A fixed axle for one track roller; it also holds two frame plates apart.

- Datum: the inner plate's face toward the roller. The outer plate's face is at 159 mm.
- Both plates are 4 mm thick. The inner has a 16 mm hole with two flats 14 mm apart, the outer a round 15 mm hole. At some places a 2.5 mm wall with an 11 mm hole lies behind the inner plate.
- One M10 × 30 flange bolt holds each plate. Its 22.3 mm flange spans the plate's hole, which an ordinary M10 head would not.
- Two 6004 bearings (bore 20, inner ring 27 outside) sit at 52 to 64 mm and 128 to 140 mm. The plastic roller needs about 0.6 mm of end float as it warms.
- Load: 0.8 kN, midway between the bearings.
- The outer plate must come off with one spanner, without the axle turning.
- Wet and muddy. 400 a year.

At 400 a year this is bar work for a lathe, so free-cutting steel, zinc plated, fits.

- **Bearings.** A 25 mm collar, 52 mm long, stops the first bearing on its inner ring only. The seat is 19.98 mm. A circlip groove at 140.6 mm leaves the 0.6 mm float.
- **Bending.** The inner plate carries 0.8 × 63 / 159 = 0.32 kN. At the first bearing, 58 mm out, that is 18 N m. On a 20 mm section of 785 mm³ it gives 23 MPa.
- **Ends.** A 3.5 mm spigot enters each plate and stops 0.5 mm short of its far face, so the bolt clamps the plate on the axle's shoulder. Flats on the inner spigot keep the axle from turning.
- **Threads.** M10 in both ends, starting 10 mm deep, so that a short bolt has some length to stretch and stays tight.

The clamped faces are masked from the plating.

The model, in CadQuery:

```python
"""Roller axle."""

import math
import cadquery as cq

SIDES = (-1, 1)
PITCH = {3: 0.5, 4: 0.7, 5: 0.8, 6: 1, 8: 1.25, 10: 1.5, 12: 1.75}
WHEEL_BEARING = (20, 27, 42, 12)  # 6004: bore, inner ring, outside, width
CLIP_GROOVE = {20: 19, 25: 23.9}  # DIN 471
CLIP_SLOT = 1.3
HULL_W = 350
TRACK_X = 275
WHEEL_W = 90
WHEEL_SEAT_DEPTH = 13
END_FLOAT = 0.6  # lets a roller grow along its axle
INNER_T = 4
AXLE_L = 159
INNER_X = HULL_W / 2 + INNER_T  # the inner plate's face toward the roller, from the vehicle's middle
INNER_SEAT, SEAT_FLATS, OUTER_SEAT = 16, 14, 15  # the plates' holes, which take the axle's spigots; the flats hold the axle while its bolts are turned
SPIGOT_L, SPIGOT_PLAY = 3.5, 0.3
AXLE_D, AXLE_COLLAR = 19.98, 25  # a g6 seat for the 6004
AXLE_TAP, AXLE_DRILL, AXLE_BORE, AXLE_BORE_L, AXLE_SINK = 33, 39, 10.5, 10, 11  # M10 in each end, counterbored so that the bolt has a length to stretch
BEARING_X = (TRACK_X - WHEEL_W / 2 + WHEEL_SEAT_DEPTH - WHEEL_BEARING[3], TRACK_X + WHEEL_W / 2 - WHEEL_SEAT_DEPTH)
COLLAR_L = BEARING_X[0] - INNER_X
CLIP_Z = BEARING_X[1] + WHEEL_BEARING[3] + END_FLOAT - INNER_X


def half_section(corners):
    """A turned piece's half section, from (diameter, z) corners."""
    return cq.Workplane("XZ").polyline([(d / 2, z) for d, z in corners]).close()


def drilled(d, mouth, depth, tap=0, tap_depth=0):
    """Half section corners of a blind hole on the axis, from its point to its mouth; depths are signed along z."""
    point = [(0, mouth + depth + math.copysign(0.18 * d, depth)), (d, mouth + depth)]
    return point + ([(d, mouth + tap_depth), (tap, mouth + tap_depth), (tap, mouth)] if tap else [(d, mouth)])


def axle_tap(mouth, way):
    """Half section corners of the counterbored M10 hole in an axle's end."""
    floor = mouth + way * AXLE_BORE_L
    return [*drilled(10 - PITCH[10], mouth, way * AXLE_DRILL, 10, way * AXLE_TAP)[:-1], (10, floor), (AXLE_BORE, floor), (AXLE_BORE, mouth + way * (AXLE_SINK - AXLE_BORE) / 2), (AXLE_SINK, mouth)]


corners = [(AXLE_COLLAR - 1, 0), (AXLE_COLLAR, 0.5), (AXLE_COLLAR, COLLAR_L), (AXLE_D, COLLAR_L), (AXLE_D, CLIP_Z), (CLIP_GROOVE[20], CLIP_Z),
           (CLIP_GROOVE[20], CLIP_Z + CLIP_SLOT), (AXLE_D, CLIP_Z + CLIP_SLOT), (AXLE_D, AXLE_L - 0.3), (AXLE_D - 0.6, AXLE_L)]

inner, outer, end = INNER_SEAT - SPIGOT_PLAY, OUTER_SEAT - SPIGOT_PLAY, AXLE_L + SPIGOT_L
bar = half_section([*axle_tap(-SPIGOT_L, 1), (inner - 1, -SPIGOT_L), (inner, 0.5 - SPIGOT_L), (inner, 0), *corners,
                    (outer, AXLE_L), (outer, end - 0.5), (outer - 1, end), *axle_tap(end, -1)[::-1]]).revolve(360, (0, 0, 0), (0, 1, 0))
flats = (
    cq.Workplane("XY", origin=(0, 0, -SPIGOT_L))
    .pushPoints([(s * ((SEAT_FLATS - SPIGOT_PLAY) / 2 + 1), 0) for s in SIDES])
    .rect(2, INNER_SEAT)
    .extrude(SPIGOT_L)
)

result = bar.cut(flats)
```
